An empty air tank is hoisted from a single hook by a 1 t bow shackle, with an 11 mm pin and a 17 mm jaw. The lug that takes the shackle sits on the tank's domed steel top, outside radius 485 mm, because a pipe port fills the dome's centre. It is centred 158 mm from the tank's axis and stands square to the dome there, 19 degrees from vertical, in a plane that contains the axis. The dome's spherical part ends 254 mm from the axis. The pull, snatch included, is 2.7 kN in the lug's own plane, up to 19 degrees off its centreline. The shop needs 3,000 a year.

The pull stays in one plane, so a flat plate on edge is enough. It is laser cut from 8 mm S235, which enters the 17 mm jaw easily, and tumbled to take off the sharp edges.

The foot is 85 mm long and cut to the dome's 485 mm radius, so the fillet weld has no gap to bridge. At that length it stays wholly on the spherical part. The sides taper to 52 mm at the top, 56 mm above the dome, with 2 mm corner radii.

The hole is 35 mm, centred 28 mm up, which leaves 10.5 mm of metal over it. Taken as a simple beam across the hole, that strip sees (2,700 × 35 / 4) / (8 × 10.5² / 6) = 161 MPa, below the yield of 235 MPa. Beside the hole there are 33 mm of plate in all, at only 10 MPa.

The part in build123d (millimetres):

```python
"""Lifting lug."""

from math import sqrt
from build123d import *

CROWN_R = 485
LUG_BASE, LUG_TOP, LUG_H, LUG_CORNER_R = 85, 52, 56, 2
LUG_T = 8
LUG_HOLE_D, LUG_HOLE_H = 35, 28

sag = CROWN_R - sqrt(CROWN_R**2 - (LUG_BASE / 2) ** 2)
with BuildPart() as lug:
    with BuildSketch() as outline:
        with BuildLine():
            sides = Polyline((LUG_BASE / 2, -sag), (LUG_TOP / 2, LUG_H), (-LUG_TOP / 2, LUG_H), (-LUG_BASE / 2, -sag))
            ThreePointArc(sides @ 1, (0, 0), sides @ 0)  # sits on the crown
        make_face()
        fillet(outline.vertices().group_by(Axis.Y)[-1], LUG_CORNER_R)
        with Locations((0, LUG_HOLE_H)):
            Circle(LUG_HOLE_D / 2, mode=Mode.SUBTRACT)
    extrude(amount=LUG_T / 2, both=True)

result = lug.part
```
